- Carries a tilting camera head on the front of a roll shaft, and houses the tilt motor.
- Datum: the shaft's flange face; distances run forward.
- Flange: four M4 screws at ±17 and ±23 mm, and a 34 mm spigot 3 mm long. A plug and leads come through its middle.
- Head: 51 mm wide along the tilt axis, which lies 100 mm ahead. It swings within a 44 mm radius, 135° each way, and must see past the fork.
- Bearing cups on the tilt axis: 23 mm outside, with 27 x 1 mm flanges whose outer faces stand 62 mm apart.
- Tilt motor, 17 x 48 mm, stands parallel to the tilt axis at 18 mm. Idler gears turn on 3 mm pins at 34, 56 and 78 mm.
- Covers close both outer faces.
- Knock on the head: 275 N. Sewage outside, gas within. 40 a year.

The bearing cups, motor and gear pins must line up, so the fork is one piece, milled from 6061 aluminium and anodised.

The 62 mm over the cups and a gap of 52 mm for the head leave arms 5 mm thick and 48 mm wide. They are 60 mm long from the crotch to the tilt axis. If one arm takes the whole 275 N sideways, it bends with 275 x 60/(48 x 5²/6) = 82 MPa, well under the alloy's yield of some 270 MPa.

The first 40 mm form a solid base. A 34 mm bore centres it on the shaft and gives room for the plug and leads. The motor stands across this room in an 18 mm bore, against a 4 mm wall that takes its screws.

The crotch lies 16 mm behind the head's swing. Scallops on its edges clear the view at full tilt. The gear pins sit in blind holes 3.4 mm deep, so they open no leak through the arm.

CAD program (CadQuery, mm):

```python
"""Fork. z runs forward, with the shaft's flange face at z = 47; the tilt axis runs along y at z = 147."""

from math import cos, radians, sin
import cadquery as cq

PRESS = 0.02
LEAD_IN = 0.4
PITCH = {2: 0.4, 2.5: 0.45, 3: 0.5, 4: 0.7, 5: 0.8, 6: 1, 8: 1.25}
CLEAR = {2: 2.4, 2.5: 2.9, 3: 3.4, 4: 4.5, 5: 5.5, 6: 6.6}
SINK = 2.24  # ISO 10642 head, in thread diameters
GROOVE = {1: (1.4, 0.75), 1.5: (2.1, 1.15), 2: (2.7, 1.55)}  # O-ring cord: width and depth of its groove
SMALL_MOTOR_D = 17
SMALL_PCD = 11
MOTOR_WALL = 4
FORK_W = 48
FORK_GAP = 52
FORK_H = 62
FORK_AT = 47
FORK_CROTCH = 87
TILT_AT = 147
SPIGOT_D = 34
FORK_ROOM_TO = 82
HUB_RING_D = 40.5
WIRE_WAY_D = 6
WIRE_WAY_AT = 78.5
HUB_SCREWS = [(x, y) for x in (17, -17) for y in (23, -23)]
FORK_SCREWS = [(x, t) for x in (16.5, -16.5) for t in (61, 84, 117, 149)]
SCALLOP_R = 40
SCALLOP_DEPTH = 9
TILT_M = 0.5
TILT_Z = (20, 44)
TILT_IDLER_ATS = [TILT_AT - k * TILT_M * TILT_Z[1] for k in (3, 2, 1)]
TILT_MOTOR_AT = TILT_IDLER_ATS[0] - TILT_M * sum(TILT_Z) / 2
CUP_D = 23
CUP_FLANGE = (27, 1)
TILT_PIN_D, TILT_PIN_IN = 3, 3.4  # dowels of the idlers, in blind holes


def arm_face(way, y):
    """A face that looks toward +y (way 1) or -y (way -1), y from the middle; its points are (x, z)."""
    return cq.Workplane(cq.Plane(origin=(0, way * y, 0), xDir=(-way, 0, 0), normal=(0, way, 0)))


def tap(body, points, m, depth, spare=2.5):
    """Blind threads, drilled so many pitches deeper."""
    pitch = PITCH[m]
    return body.pushPoints(points).cboreHole(m - pitch, m, depth, depth + spare * pitch)


half, arm_t = FORK_H / 2, (FORK_H - FORK_GAP) / 2

fork = (
    cq.Workplane("XZ")
    .moveTo(-FORK_W / 2, FORK_AT)
    .lineTo(FORK_W / 2, FORK_AT)
    .lineTo(FORK_W / 2, TILT_AT)
    .threePointArc((0, TILT_AT + FORK_W / 2), (-FORK_W / 2, TILT_AT))
    .close()
    .extrude(half, both=True)
)
gap = (
    cq.Workplane("XY")
    .box(FORK_W, FORK_GAP, 2 * TILT_AT)
    .edges("|X")
    .fillet(5.5)
    .translate((0, 0, FORK_CROTCH + TILT_AT))
)
fork = fork.cut(gap)

# A scallop on each edge of the crotch clears the view at full tilt
rise = SCALLOP_R - SCALLOP_DEPTH / 1.5
for way in (1, -1):
    s, c = way * sin(radians(45)), cos(radians(45))
    slope = cq.Plane(
        origin=(way * FORK_W / 2 + rise * s, 0, FORK_CROTCH + rise * c),
        xDir=(0, 1, 0),
        normal=(c, 0, -s),
    )
    scallop = (
        cq.Workplane(slope)
        .circle(SCALLOP_R)
        .extrude(SCALLOP_DEPTH, both=True)
        .intersect(cq.Workplane("XY").box(400, FORK_GAP - 6, 400))
    )
    fork = fork.cut(scallop)

# The tilt motor's room, the wires' way and the seats of the bearing cups
flange_face = cq.Workplane(cq.Plane(origin=(0, 0, FORK_AT), xDir=(1, 0, 0), normal=(0, 0, -1)))
groove_w, groove_depth = GROOVE[1.5]
fork = (
    fork.copyWorkplane(flange_face)
    .circle((HUB_RING_D + groove_w) / 2)
    .circle((HUB_RING_D - groove_w) / 2)
    .cutBlind(-groove_depth)
    .pushPoints([(0, 0)])
    .cskHole(SPIGOT_D, SPIGOT_D + 2 * LEAD_IN, 90, FORK_ROOM_TO - FORK_AT)
)
fork = tap(fork, HUB_SCREWS, 4, 9.3)

fork = (
    fork.copyWorkplane(arm_face(-1, half))
    .pushPoints([(0, TILT_MOTOR_AT)])
    .hole(SMALL_MOTOR_D + 1, FORK_H - MOTOR_WALL)
    .pushPoints([(0, WIRE_WAY_AT)])
    .hole(WIRE_WAY_D, half)
)
fork = (
    fork.copyWorkplane(arm_face(1, half))
    .pushPoints([(0, TILT_MOTOR_AT)])
    .hole(5, MOTOR_WALL)
    .pushPoints([(x, TILT_MOTOR_AT) for x in (SMALL_PCD / 2, -SMALL_PCD / 2)])
    .cskHole(CLEAR[2], SINK * 2, 90, MOTOR_WALL)
    .pushPoints([(0, at) for at in TILT_IDLER_ATS])
    .hole(TILT_PIN_D - PRESS, TILT_PIN_IN)
)
for way in (1, -1):
    fork = (
        fork.copyWorkplane(arm_face(way, half - CUP_FLANGE[1]))
        .pushPoints([(0, TILT_AT)])
        .cskHole(CUP_D, CUP_D + 2 * LEAD_IN, 90, arm_t - CUP_FLANGE[1])
        .copyWorkplane(arm_face(way, half))
        .pushPoints([(0, TILT_AT)])
        .hole(CUP_FLANGE[0] + 0.2, CUP_FLANGE[1])
        .pushPoints([q for q in FORK_SCREWS if q[1] > FORK_CROTCH + 8])
        .hole(2.5, arm_t)
    )
    fork = tap(fork, [q for q in FORK_SCREWS if q[1] < FORK_CROTCH + 8], 2.5, 5.5)

result = fork
```
